This piece holds a frameless motor on the back of a wheel gearbox. Eight a year. z runs back from the gearbox face.

- Gearbox: a 39.95 mm spigot, 2 mm high, and four M5 screws on a 62 mm circle at 45°.
- Coupling: 26 mm across, between the face and the front bearing. Its set screw is tightened from the side at z = 30, at −95° about the axis.
- Front bearing: 6002 (15 × 32 × 9), from z = 40 to 49.
- Stator: 85 mm across, from z = 57 to 80, glued in. Its windings are 80 mm across and stand out 5.5 mm at each end.
- Rear cover: an 85 mm spigot entering 3 mm, its flange at z = 93, with four M3 screws on a 90.5 mm circle at 45°.

The whole motor goes in through a 98 mm opening. It reacts 4.4 Nm at peak and must shed the stator's heat. It lives in a closed, dry housing.

Bearing and stator must run true to each other, so both seats are bored from the open rear end. I turn the housing from 6061, which also leads the heat to the gearbox, and anodise it black.

The stator bore is 85.05 mm, which leaves 0.05 mm for the glue that holds the stator against the motor's torque, and ends in a shoulder at z = 57. In front of it an 81 mm recess clears the windings, with 2.5 mm left before the bearing wall. The bearing seat is 31.99 mm, and a lip with a 27 mm hole stops the bearing at z = 40. Ahead of that a 40 mm bore takes the gearbox spigot and the coupling.

Outside, 96 mm passes the 98 mm opening and leaves 5.5 mm of wall, with the M3 threads in its middle. Towards the gearbox the body narrows to 74 mm, which still leaves 3.5 mm outside the M5 threads. A 6.6 mm side hole lets a hex key reach the coupling's screw.

The model, in build123d:

```python
"""Motor housing."""

import math
from build123d import *

FAST_PINION = 18
FAST_WHEEL = 81
SLOW_PINION = 18
MOTOR_PCD = 62
MOTOR_PILOT = 40
MOTOR_D = 96
MOTOR_L = 93
BELL_PCD = 90.5
N7 = 0.01
PITCH = {2.5: 0.45, 3: 0.5, 4: 0.7, 5: 0.8, 6: 1, 8: 1.25, 10: 1.5}
BEARINGS = {"6001": (12, 28, 8), "6002": (15, 32, 9), "6005": (25, 47, 12), "6205": (25, 52, 15), "6801": (12, 21, 5), "6804": (20, 32, 7)}
SEATS = {name: round(outside - N7, 2) for name, (_, outside, _) in BEARINGS.items()}
DOWN = (Align.CENTER, Align.CENTER, Align.MAX)
CUT = Mode.SUBTRACT


def polar(r, angle):
    return r * math.cos(math.radians(angle)), r * math.sin(math.radians(angle))


def ring(pcd, count, start=0):
    return [polar(pcd / 2, start + k * 360 / count) for k in range(count)]


def chamfered(points):
    """The corners of a polygon; a third number breaks that corner by so much."""
    out = []
    for before, corner, after in zip(points[-1:] + points[:-1], points, points[1:] + points[:1]):
        for other in (before, after) if len(corner) == 3 else ():
            share = corner[2] / math.dist(corner[:2], other[:2])
            out.append(tuple(a + (b - a) * share for a, b in zip(corner[:2], other)))
        out += [corner] * (len(corner) == 2)
    return out


def half_section(points):
    """The sketch of a round piece from its (diameter, z, chamfer) corners."""
    return Face(Wire.make_polygon([(r, 0, z) for r, z in radii(points)]))


def radii(points):
    return chamfered([(p[0] / 2, *p[1:]) for p in points])


def top(z):
    return Plane.XY.offset(z)


def under(z):
    """A face that looks down; its x is the piece's, its y is turned over."""
    return Plane((0, 0, z), (1, 0, 0), (0, 0, -1))


def radial(d, z, count, start=0):
    """Planes that touch a cylinder about z."""
    return [Plane((*polar(d / 2, a), z), (0, 0, 1), (*polar(1, a), 0)) for a in (start + k * 360 / count for k in range(count))]


def holes(face, points, d, depth):
    with Locations(*[Location(face) * Pos(*p) for p in points]):
        Cylinder(d / 2, depth, align=DOWN, mode=CUT)


def tapped(face, points, size, depth):
    """Blind threads, drilled three pitches deeper."""
    holes(face, points, size, depth)
    holes(face, points, size - PITCH[size], depth + 3 * PITCH[size])


CENTRE = [(0, 0)]
COUPLING_Z = (-4, -36)
LAY_TURN = 180 / SLOW_PINION  # how far the gearbox's middle shaft is turned to mesh, in degrees; the angle of the coupling's screw follows from it
INPUT_TURN = 180 / FAST_PINION - LAY_TURN % (360 / FAST_WHEEL) * FAST_WHEEL / FAST_PINION
MOTOR_STACK_Z = 57
MOTOR_BEARING_Z = (40, 90)
MOTOR_HOUSING = [(MOTOR_PILOT, 0, 0.5), (74, 0, 0.5), (74, 34), (MOTOR_D, 45), (MOTOR_D, MOTOR_L, 0.3), (85.05, MOTOR_L, 0.3), (85.05, MOTOR_STACK_Z), (81, MOTOR_STACK_Z), (81, 49), (SEATS["6002"], 49, 0.3), (SEATS["6002"], MOTOR_BEARING_Z[0]),
                 (27, MOTOR_BEARING_Z[0]), (27, 37.5), (MOTOR_PILOT, 37.5)]

with BuildPart() as housing:
    revolve(half_section(MOTOR_HOUSING), Axis.Z)
    tapped(under(0), ring(MOTOR_PCD, 4, 45), 5, 13)
    tapped(top(MOTOR_L), ring(BELL_PCD, 4, 45), 3, 9.5)
    holes(radial(74, -COUPLING_Z[1] - 6, 1, -90 - INPUT_TURN)[0], CENTRE, 6.6, 20)  # for the key of the coupling's screw

result = housing.part
```
